This is the fixed surface under an oil-borne vibration table, 20 a year. A flat plate, 914.4 mm wide, slides ±32 mm along y above it on 0.04 mm of oil and carries 1,750 kg. Oil grooves in the plate reach x = ±338 and y = ±378 at mid-stroke, come no nearer to x = 0 than 132 mm, and must always stay covered.

Datum: centre of the top. The supports lie 110 mm below: six 80 mm round seats at x = ±405, y = 0 and ±380, each tapped M12, and two 240 x 120 mm blocks (x by y) at (0, ±207).

On each block stands a bearing, 140 mm wide, which must reach the plate through this part. Its moving pieces are also 140 mm wide and 276 mm long, and travel ±32 mm. The surrounding wall leaves 938 x 950 mm. The steel base warms from 20 to 50 °C.

The surface must stay flat in oil for years and be repairable, so I choose granite: it does not rust and can be lapped again. A sawn slab, 914.4 mm square and 110 mm thick, is ground underneath and lapped on top. At full stroke 44 mm of flat stone remains beyond the grooves.

Two openings, 160 x 364 mm, let the bearings through. They leave 10 mm at the sides, 12 mm at the end of travel and at least 5 mm at the corners. Their corners have a 25 mm radius, to suit the stone tool and avoid starting cracks.

Stone holds threads badly, so six plain 16 mm holes pass M12 screws into the seats. The 2 mm of room all round lets the steel base grow. Seats 26 mm wide and 20 mm deep keep heads and washers below the oil film. A 3 mm chamfer protects the outer top edge.

The part in CadQuery (millimetres):

```python
"""Granite."""

import cadquery as cq

BOSS_PITCH = (810, 380)
GRANITE_W, GRANITE_CHAMFER = 914.4, 3
GRANITE_T, OPENING_W, OPENING_R, OPENING_PLAY = 110, 160, 25, 16
STONE_HOLE, STONE_SEAT = 16, (26, 20)  # screws at 25 N m let the base grow under the stone
CARRIAGE_Y = 325
STROKE = 64
HOUSING_L = 120
BUFFER_T = 10
CARRIAGE_T = 32
CARRIAGE_PITCH = HOUSING_L + STROKE + 2 * BUFFER_T + CARRIAGE_T
BEARING_Y = CARRIAGE_Y - CARRIAGE_PITCH / 2
SHAFT_L = CARRIAGE_PITCH + CARRIAGE_T
OPENING_L = SHAFT_L + STROKE + 2 * OPENING_PLAY


def row(pitch, count=2):
    return [(k - (count - 1) / 2) * pitch for k in range(count)]


BOSSES = [(x, y) for x in row(BOSS_PITCH[0]) for y in row(BOSS_PITCH[1], 3)]

openings = (
    cq.Workplane("XY")
    .pushPoints([(0, y) for y in row(2 * BEARING_Y)])
    .rect(OPENING_W, OPENING_L)
    .extrude(-GRANITE_T)
    .edges("|Z")
    .fillet(OPENING_R)
)

slab = (
    cq.Workplane("XY")
    .rect(GRANITE_W, GRANITE_W)
    .extrude(-GRANITE_T)
    .faces(">Z")
    .edges()
    .chamfer(GRANITE_CHAMFER)
    .cut(openings)
    .faces(">Z")
    .workplane(origin=(0, 0, 0))
    .pushPoints(BOSSES)
    .cboreHole(STONE_HOLE, STONE_SEAT[0], STONE_SEAT[1])
)

result = slab
```
